- A push button that keeps the bottom plate of a pool cleaner shut and releases it by thumb, at no more than 25 N.
- Datum: pool floor under the mouth's centre; z up, y toward the toe. The button sits at the heel, y negative.
- Plate: z = 6 to 8.5, with two slots at x = ±24, 6.3 mm wide, from y = -50.0 to -41.4.
- Spring: 7 mm across, axis along y at z = 12.1, pushing from a post at y = -46.2. It gives 6 N at 8.6 mm length and 17 N at 6.0 mm.
- Hood: an arched opening about 80 mm wide, up to z = 31.3, in a band of 57.5 mm radius. Behind it stands a curved wall, at y = -43.5 in the middle and at y = -40.0 at x = ±24. A tab between y = -51.4 and -49.4 has a window 13 mm wide, from z = 24.5 to 31; its lower edge is at z = 19, chamfered on the toe side.
- Load at the tab: about 3 N, its share of 0.35 kg of wet debris, the plate and its sole. The plate should snap shut by itself.
- Sand, sun and chlorine; 60,000 a year.

The spring and slots allow 2.6 mm of travel, so the hook has to let go within that. Its barb is 1.7 mm deep and overlaps the tab by 1.6 mm, which leaves 1.0 mm of free travel after release. Above the barb a ramp meets the tab's chamfer and pushes the button in as the plate closes.

ABS moulded from below suits the shape: the core forms the spring's pocket and reaches up under the barb. The hook is 12 mm wide and about 2.4 mm thick below the barb, ample for 3 N. The ABS must be a UV-stabilised grade, as plain ABS turns brittle in the sun.

The visible face fills the arch with 0.3 mm of play. Its upper corners have a 14 mm radius, and its lower edge flares 1.8 mm beyond the band.

Two 6 mm bosses run in the slots. They end 0.2 mm below the plate, so the screw washers tighten against the bosses and leave the button free to slide. The button's underside also clears the plate by 0.2 mm.

The part in CadQuery (millimetres):

```python
"""Clasp."""

from math import radians, tan
import cadquery as cq

DRAFT, RIB_DRAFT, PIN_DRAFT = 1, 0.6, 0.55
RIB = 2
PLAY = 0.3
PILOT_D = 2.3
BOSS_D = 6
PLATE_BOTTOM = 6
PLATE_TOP = 8.5
BAND_R = 57.5
CLASP_HALF, CLASP_TOP, CLASP_CORNER_R, CLASP_FLARE = 40, 31, 14, 1.8
CLASP_BOTTOM, CLASP_IN_R = PLATE_TOP + 0.2, 55.3
GUIDES, GUIDE_TOP = [(24, -47), (-24, -47)], 20
HOOK_Y, HOOK_HALF, HOOK_T, HOOK_BARB, HOOK_TOP, HOOK_LAND = -49.3, 6, 2.6, 1.7, 30, 0.7
CATCH_Z = 25
SPRING_D = 7
SPRING_SEAT, SPRING_POST = -54.8, -46.2
SEAT_LEAD = 0.8
SPRING_Z = PLATE_TOP + SPRING_D / 2 + 0.1


def slope(length, angle=DRAFT):
    return length * tan(radians(angle))


def post(radius, z0, z1, at=(0, 0), draft=DRAFT):
    """A round post along z that narrows from z0 to z1."""
    end_radius = radius - slope(abs(z1 - z0), draft)
    return (
        cq.Workplane("XZ")
        .polyline([(0, z0), (radius, z0), (end_radius, z1), (0, z1)])
        .close()
        .revolve(360, (0, 0), (0, 1))
        .translate((at[0], at[1], 0))
    )


def pilot(diameter, mouth, floor, at):
    """The cored hole for a tapping screw."""
    return post(diameter / 2 + slope(abs(floor - mouth), PIN_DRAFT) / 2, mouth, floor, at, PIN_DRAFT)


def block(z, u, v, height, draft=RIB_DRAFT):
    """A drafted block that stands on the rectangle u x v at height z."""
    return (
        cq.Workplane("XY", origin=(sum(u) / 2, sum(v) / 2, z))
        .rect(abs(u[1] - u[0]), abs(v[1] - v[0]))
        .extrude(height, taper=draft)
    )


def clasp_outline():
    """The clasp's wide arch, drawn through the heel of the band."""
    top_half = CLASP_HALF - slope(CLASP_TOP)
    return (
        cq.Workplane("XZ", origin=(0, -BAND_R / 2, 0))
        .polyline([(-CLASP_HALF, 0), (CLASP_HALF, 0), (top_half, CLASP_TOP), (-top_half, CLASP_TOP)])
        .close()
        .extrude(BAND_R)
        .edges("|Y")
        .edges(">Z")
        .fillet(CLASP_CORNER_R)
    )


def spring_pocket():
    """The clasp's room for its spring, the lead-in to its seat, and the way up under the barb."""
    half = SPRING_D / 2 + PLAY
    return [
        block(CLASP_BOTTOM, (-half, half), (SPRING_SEAT - 0.05, SPRING_POST), SPRING_D + 0.3),
        block(CLASP_BOTTOM, (-half, half), (SPRING_SEAT - SEAT_LEAD, SPRING_POST), 2 * SEAT_LEAD, 30),
        block(CLASP_BOTTOM, (-HOOK_HALF - PLAY, HOOK_HALF + PLAY),
              (HOOK_Y - HOOK_BARB - 0.5, HOOK_Y + 0.2), CATCH_Z - CLASP_BOTTOM),
    ]


housing = HOOK_HALF + PLAY + RIB
lip, top = (BAND_R + CLASP_FLARE, CLASP_BOTTOM + 1.5), (BAND_R - 0.2, CLASP_TOP)
clasp = (
    cq.Workplane("XZ")
    .moveTo(*lip)
    .radiusArc(top, 130)
    .lineTo(CLASP_IN_R + 0.2, CLASP_TOP)
    .lineTo(CLASP_IN_R, CLASP_BOTTOM)
    .lineTo(lip[0], CLASP_BOTTOM)
    .close()
    .revolve(360, (0, 0), (0, 1))
    .intersect(clasp_outline())
    .union(block(CLASP_BOTTOM, (-housing, housing), (-CLASP_IN_R - 1, HOOK_Y + HOOK_T + 0.1), SPRING_D + 0.3 + RIB))
)

# the hook
hook = (
    cq.Workplane("YZ")
    .polyline([
        (HOOK_Y, SPRING_Z),
        (HOOK_Y + HOOK_T, SPRING_Z),
        (HOOK_Y + HOOK_T - 0.2, HOOK_TOP),
        (HOOK_Y + HOOK_T - 0.2 - HOOK_LAND, HOOK_TOP),
        (HOOK_Y - HOOK_BARB, CATCH_Z + 0.6),
        (HOOK_Y - HOOK_BARB, CATCH_Z),
        (HOOK_Y, CATCH_Z),
    ])
    .close()
    .extrude(housing, both=True)
    .intersect(block(SPRING_Z, (-HOOK_HALF, HOOK_HALF), (-BAND_R, 0), HOOK_TOP))
)
clasp = clasp.union(hook)

for room in spring_pocket():
    clasp = clasp.cut(room)

for at in GUIDES:
    clasp = (
        clasp
        .union(post(BOSS_D / 2, CLASP_BOTTOM, GUIDE_TOP, at))
        .union(post(BOSS_D / 2, CLASP_BOTTOM, PLATE_BOTTOM + 0.2, at, 0))
        .union(post(BOSS_D / 2, PLATE_BOTTOM + 0.2, PLATE_BOTTOM - 0.2, at, 45))
        .union(block(CLASP_BOTTOM, (at[0] - RIB, at[0] + RIB), (at[1] - 4.3, at[1]), GUIDE_TOP - CLASP_BOTTOM))
        .cut(pilot(PILOT_D, PLATE_BOTTOM - 0.2, GUIDE_TOP, at))
    )

result = clasp
```
